A gear room on the side of a robot's wrist needs a lid that keeps its grease in and lets a fitter renew it from outside. Measured from the upper gear's axis, the room's flat rim is 128 mm wide and runs from 64 above to 148 below, with a rounded top and M5 threads at ±58 to the sides, at 0, −66 and −132; just below the rim, the edge of a housing lies 1 mm behind the lid's plane, down to −172. There the flange of a reducer is bolted up against the housing after the lid is on, and it reaches 2 mm out past the lid's plane. The stud of an idler wheel, at −56, ends 0.5 mm behind the lid and must not work out; knocks from sheet metal are likely, and 400 are needed a year.

Flat rim, flat lid: it is laser cut from 6061-T6 plate, light because it rides at the end of the arm, and sealed with a film of flange sealant.

The thickness comes from the grease ports. Two M10 × 1 threads, one for a nipple and one for a drain plug, need depth, and 7.94 mm gives them nearly eight turns without welded bosses. The same thickness resists knocks and stands firm 0.5 mm in front of the idler's stud, which therefore can't leave its seat.

The ports lie near opposite corners, 4 mm below the upper axis on one side and 124 mm below it on the other. Fresh grease has to cross the gears before it pushes the old grease out.

Six 5.5 mm holes match the rim. The outline follows the rim but runs on to 171 mm below the axis, so it also covers the housing's edge, all but the last millimetre. That millimetre is the gap to the reducer's flange. A lid that ran the full 172 mm would leave none, and if it hung lower by the 0.25 mm of play in its holes, it would keep the flange off its seat; this one still clears it by 0.75 mm.

The model, in CadQuery:

```python
"""Side cover."""

import cadquery as cq

WRIST_TO_FLANGE = 235
CLEARANCE = {3: 3.4, 4: 4.5, 5: 5.5, 6: 6.6, 8: 9, 10: 11, 12: 13.5, 16: 17.5, 20: 22}

J6_UNIT_WIDTH = 62
J6_UNIT_FLANGE = 13
FLANGE_T = 14
SOLE_Z = J6_UNIT_WIDTH + FLANGE_T - WRIST_TO_FLANGE - J6_UNIT_FLANGE
CASE_R = 64
SIDE_COVER_T = 7.94
SIDE_NIPPLE, SIDE_DRAIN = (-34, -4), (34, -124)
GREASE_PORT_D = 10
SIDE_COVER_SPOTS = [(x, y) for x in (-58, 58) for y in (0, -66, -132)]

bottom = SOLE_Z + 1  # it ends 1 above the seat of the reducer's flange

result = (
    cq.Workplane("XY", origin=(0, bottom, 0))
    .box(2 * CASE_R, CASE_R - bottom, SIDE_COVER_T, centered=(True, False, False))
    .edges("|Z and <Y").fillet(12)
    .edges("|Z and >Y").fillet(CASE_R - 14)
    .faces(">Z").workplane(origin=(0, 0, 0))
    .pushPoints(SIDE_COVER_SPOTS).hole(CLEARANCE[5])
    .faces(">Z").workplane(origin=(0, 0, 0))
    .pushPoints([SIDE_NIPPLE, SIDE_DRAIN]).hole(GREASE_PORT_D)
)
```
